A grapple tine swings 62 degrees on a 50 mm pin, and this part is the hub that joins the tine to its bearings. It receives two bushes, each 60 mm outside and 40 mm long, one from either end. The frame's cheeks stand 124 mm apart with a 3 mm thrust washer inside each, and the tine's two 8 mm side plates, 110 mm over their outer faces, are cut to fit round the hub. Up to 111 kN crosses the joint, in dust and rain, with grease supplied through the pin 15 mm from mid-length. Production is 750 a year.

The washers leave 118 mm, so the tube is 117 mm long and the tine has 0.5 mm of play at each side. It stands 3.5 mm out of each side plate, which leaves a corner for the weld and keeps the plates off the washers.

I take S355, which welds readily, turned from tube to 90 mm outside. The 15 mm wall backs the bushes and gives the thrust washers a broad face.

The bore is a plain 60 mm right through. With a bush at each end, 37 mm stays open in the middle as a grease chamber round the pin. Welding will pull the tube out of true, so it goes in with the bore undersize, and both bush seats are bored in line afterwards. A 0.5 mm chamfer breaks the outer edges.

The part in FreeCAD (millimetres):

```python
"""Pivot tube."""

import FreeCAD as App
import Part
from FreeCAD import Vector

TUBE_D, TUBE_L = 90, 117
PIVOT_BUSH = (60, 40)

bore = PIVOT_BUSH[0]
outside = TUBE_D
length = TUBE_L
edge = 0.5

tube = Part.makeCylinder(outside / 2, length)
rims = [e for e in tube.Edges if isinstance(e.Curve, Part.Circle)]
tube = tube.makeChamfer(edge, rims)

result = tube.cut(Part.makeCylinder(bore / 2, length + 2, Vector(0, 0, -1)))
Part.show(result)
```
